Under a drone hangs a battery bay: a tray 70 mm below the frame's lower plate, held by posts. The battery slides in from the rear. This part guides it along one side and keeps it from swinging sideways.

The battery is 67 mm high, 74 mm long and weighs 0.9 kg, so at 3 g it leans on the part with about 27 N. Its side is 52 mm from the craft's middle. The posts' inner faces are at 59.5 mm. Plate (1.5 mm thick) and tray (2 mm) each have two slots, 54 mm from the middle, 30 mm apart fore and aft, 11.5 × 2.3 mm with round ends.

The tray goes on last and must come off again. Keep it light. 120 a year.

Since the tray closes the bay from below, the part can simply be trapped between tray and plate. Two 10 mm tabs above and two below enter the slots, with no screw or glue. They stand 1.4 mm proud, less than either sheet's thickness, with chamfered tips and relieved roots.

A flat panel does the rest: 60 × 70 mm, routed from 2 mm phenolic laminate. Its inner face lies 53 mm from the middle, which gives the battery 1 mm to slide.

Three rows of triangular windows lighten it. The battery's 27 N, spread over the 70 mm height, bends it with 27 × 70 / 8 = 236 N mm. Near their bases, where the round-cornered windows are widest, about 20 mm of solid width is left, so the stress is about 18 MPa. The laminate bears several times that.

The part in FreeCAD (millimetres):

```python
"""Side bracket, drawn lying flat: x runs fore and aft, y is up, z is its thickness; the origin is the middle of one face."""

import FreeCAD as App
import Part
from FreeCAD import Vector
from math import atan2, sin, tan

PLATE_T = 1.5
THIN = 2
LEAD_IN = 0.5
CUT_R = 0.9  # least inside radius of a routed edge
TAB_L = 10
TAB_H = PLATE_T - 0.1
POST_L = 70
BRACKET_W = 60
BRACKET_TAB_PITCH = 30


def rounded(corners, r):
    """A prism on a polygon of (x, y), its corners rounded to r."""
    points = [Vector(x, y, 0) for x, y in corners]
    prism = Part.Face(Part.makePolygon(points + points[:1])).extrude(Vector(0, 0, THIN))
    upright = [e for e in prism.Edges if e.BoundBox.ZLength > THIN / 2]
    return prism.makeFillet(r, upright)


def tabbed(length, height, pitch, count):
    """An upright plate with a row of tabs above and below, their roots relieved for the cutter."""
    root = height / 2
    tip = root + TAB_H
    edges = []
    for way in (1, -1):
        # the lower half is the upper one turned half round
        def at(x, y):
            return Vector(way * x, way * y, 0)

        run = [at(length / 2, -root), at(length / 2, root)]
        for k in range(count):
            x = ((count - 1) / 2 - k) * pitch
            right, left = x + TAB_L / 2, x - TAB_L / 2

            run.append(at(right + 2 * CUT_R, root))
            edges += Part.makePolygon(run).Edges
            edges.append(Part.Arc(run[-1], at(right + CUT_R, root - CUT_R), at(right, root)).toShape())

            run = [
                at(right, root),
                at(right, tip - LEAD_IN),
                at(right - LEAD_IN, tip),
                at(left + LEAD_IN, tip),
                at(left, tip - LEAD_IN),
                at(left, root),
            ]
            edges += Part.makePolygon(run).Edges
            edges.append(Part.Arc(run[-1], at(left - CUT_R, root - CUT_R), at(left - 2 * CUT_R, root)).toShape())
            run = [at(left - 2 * CUT_R, root)]
        run.append(at(-length / 2, root))
        edges += Part.makePolygon(run).Edges
    return Part.Face(Part.Wire(edges))


def warren(length, depth, bays, bar=3):
    """A row of triangular windows along x."""
    step = length / bays
    slope = atan2(depth, step)
    gap = bar / 2 / sin(slope)
    windows = []
    for k in range(bays - 1):
        x, way = -length / 2 + (k + 1) * step, (-1) ** k
        windows.append(rounded([(x - step + gap, -way * depth / 2), (x + step - gap, -way * depth / 2), (x, way * (depth / 2 - gap * tan(slope)))], CUT_R))
    return windows


outline, windows = tabbed(BRACKET_W, POST_L, BRACKET_TAB_PITCH, 2), warren(BRACKET_W - 6, 17, 4, 4)
bracket = outline.extrude(Vector(0, 0, THIN))
for y in (-21, 0, 21):
    for window in windows:
        bracket = bracket.cut(window.translated(Vector(0, y, 0)))

result = bracket
Part.show(result)
```
